This part carries a scrubbing brush on its gear motor. The cleaner pulls the brush off downward by hand and pushes a new one on.

Measure down from the shaft's shoulder. The 14 mm shaft ends at 23.5 mm and has an M6 thread in its end. Its key is 5 mm wide, 20 mm long, centred at 11.75 mm, and stands out to 9 mm from the axis. The brush's flat top lies at 18 mm and is 88 mm across. In it are a hexagon socket, 36.4 mm across flats and 16 mm deep, and a flush steel ring from 46 to 72 mm diameter. The motor deck's underside is 2 mm above the shoulder.

The torque is 3.5 N m, with peaks of 8, at 270 rpm. The brush weighs 6 N and must stay on against jolts of ten times that. All is wet with detergent. We need 2,400 a year.

Torque, holding and quick release are three jobs, so each gets its own feature. A 36 mm hexagon, 14 mm deep, carries the torque with 0.4 mm of play in the socket. A 78 mm disc above it lies on the brush and holds three pot magnets on a 29 mm radius, over the steel ring. Together they pull with about 100 N, against the 60 N asked.

I choose acetal: it doesn't rust on the shaft, slides easily into the socket and machines fast. At 8 N m the key presses with 8 / 0.008 = 1,000 N on about 30 mm², or 33 MPa, which acetal bears for short peaks.

The hub is turned from bar; hexagon and magnet pockets are milled, and the keyway is broached right through. The magnets sink 4.5 mm into the 8 mm disc, so their faces are flush. A well 22 mm wide and 8 mm deep hides the shaft's screw and washer inside the hexagon.

CAD program (build123d, mm):

```python
"""Brush hub. z runs up from the hexagon's lower end; the shaft's shoulder lies at z = 32."""

import math
from build123d import *

UP = (Align.CENTER, Align.CENTER, Align.MIN)
CUT = Mode.SUBTRACT
SHAFT_D, KEY_W, KEY_OUT = 14, 5, 9.3  # DIN 6885 keyway
HUB_HEX = (36, 14)
HUB_DISC = (78, 8)
HUB_NECK = (32, 10)
HUB_WELL = (22, 8)
MAGNET = (12, 4.5)
MAGNET_STUD = (3, 8)
MAGNET_R = 29


def polar(radius, bearing, z=0):
    """Bearings run from -y toward +x."""
    return Vector(radius * math.sin(math.radians(bearing)), -radius * math.cos(math.radians(bearing)), z)


def rod(diameter, z0, z1, at=(0, 0), mode=Mode.ADD):
    """An upright cylinder in the part in hand."""
    with Locations((*at, z0)):
        Cylinder(diameter / 2, z1 - z0, align=UP, mode=mode)


def turned(profile, mode=Mode.ADD):
    """Revolves corners (radius, z) about z, in the part in hand."""
    with BuildSketch(Plane.XZ) as section:
        Polygon(*profile, align=None)
    revolve(section.sketch, axis=Axis.Z, mode=mode)


def circle_of(radius, count, start=0.0):
    return [tuple(polar(radius, start + 360 * k / count))[:2] for k in range(count)]


HUB_TOP = HUB_HEX[1] + HUB_DISC[1] + HUB_NECK[1]

disc, neck = HUB_HEX[1], HUB_HEX[1] + HUB_DISC[1]
with BuildPart() as hub:
    with BuildSketch():
        RegularPolygon(HUB_HEX[0] / 2, 6, major_radius=False)
        fillet(vertices(), 3)
    extrude(amount=disc)
    turned([(0, disc), (HUB_DISC[0] / 2, disc), (HUB_DISC[0] / 2, neck - 1), (HUB_DISC[0] / 2 - 1, neck), (HUB_NECK[0] / 2, neck),
            (HUB_NECK[0] / 2, HUB_TOP - 1), (HUB_NECK[0] / 2 - 1, HUB_TOP), (0, HUB_TOP)])
    rod(SHAFT_D, 0, HUB_TOP, mode=CUT)
    rod(HUB_WELL[0], 0, HUB_WELL[1], mode=CUT)
    Box(KEY_OUT, KEY_W, HUB_TOP, align=(Align.MIN, Align.CENTER, Align.MIN), mode=CUT)
    for at in circle_of(MAGNET_R, 3):
        rod(MAGNET[0] + 0.3, disc, disc + MAGNET[1], at, CUT)
        rod(MAGNET_STUD[0] + 0.4, disc, neck, at, CUT)

result = hub.part
```
